A pair of angular-contact bearings on a ball screw needs its outer rings clamped against a shoulder in the housing, and this piece does it from the open end. Taking the housing's end face as datum, an M28 × 1 thread runs 8 mm deep, its 27 mm core continues to 9.8, and the bearing's face lies at 10. The bearing is 26 mm outside; its inner ring, up to 15.1 mm in diameter, turns. A 12 mm screw turns through the centre. The piece may not stand out past the datum, because a piston's rubber ring, 24 mm inside and 30 outside, lands there with up to 660 N when the drive stalls. In that stall the bearings press on it the other way with as much; in pulling tests, with up to 260 N. It is greased and enclosed, and 200 a year are used.

It has to press squarely on the outer ring and touch nothing that turns. I turn it from 6061, cutting thread and nose face in one chucking so that the face is square to the thread.

It is 10 mm long, so it ends flush with the housing when it meets the bearing. The thread takes the first 6.5 mm. Beyond it a 25.6 mm nose passes through the 27 mm core to reach the ring. The nose face is recessed 1.5 mm deep out to 21 mm, so only the rim from 21 to 25.6 mm presses, well outside the inner ring. The 14 mm bore clears the screw by 1 mm all round.

With no room for a hexagon, two blind holes, 3 mm in diameter and 3 deep, take a pin spanner. They lie at 10 mm radius and reach out to 11.5 mm, so they stay clear of the rubber ring, which starts at 12 mm.

Nothing in its shape keeps it from unscrewing, and the drive's reversing torque would work it loose, so that it no longer clamps the rings and can back out past the datum. So I have it fitted with medium-strength thread locker, on threads cleaned of grease. Aluminium cures the locker slowly, so the threads get an activator first. The locker goes sparingly on this piece's thread, not on the housing's, from where it would be pushed ahead into the bearing.

The model, in CadQuery:

```python
"""Bearing retainer. Clamps the outer rings, and is turned by a pin spanner"""

import cadquery as cq

SPIGOT_L = 3
BEARING_Z = 7
RETAINER_D = 28
RETAINER_THREAD = 6.5  # fitted with medium-strength thread locker and activator, free of grease
RETAINER_L = SPIGOT_L + BEARING_Z
RETAINER_BORE, RETAINER_NOSE, RETAINER_RELIEF = 14, 25.6, (21, 1.5)
PIN_HOLE_D, PIN_HOLE_R, PIN_HOLE_DEPTH = 3, 10, 3
THREAD_LEAD = 0.7  # chamfer at the start of an outside thread


def half_section(*points):
    """The section of a turned piece from (diameter, z) pairs."""
    return cq.Workplane("XZ").polyline([(d / 2, z) for d, z in points]).close()


edge, (relief_d, relief) = THREAD_LEAD, RETAINER_RELIEF
retainer = half_section(
    (RETAINER_BORE, 0),
    (RETAINER_D - 2 * edge, 0),
    (RETAINER_D, edge),
    (RETAINER_D, RETAINER_THREAD - (RETAINER_D - RETAINER_NOSE) / 2),
    (RETAINER_NOSE, RETAINER_THREAD),
    (RETAINER_NOSE, RETAINER_L),
    (relief_d, RETAINER_L),
    (relief_d, RETAINER_L - relief),
    (RETAINER_BORE, RETAINER_L - relief),
).revolve(360, (0, 0, 0), (0, 1, 0))

pin_holes = (
    cq.Workplane("XY")
    .pushPoints([(-PIN_HOLE_R, 0), (PIN_HOLE_R, 0)])
    .circle(PIN_HOLE_D / 2)
    .extrude(PIN_HOLE_DEPTH)
)

result = retainer.cut(pin_holes)
```
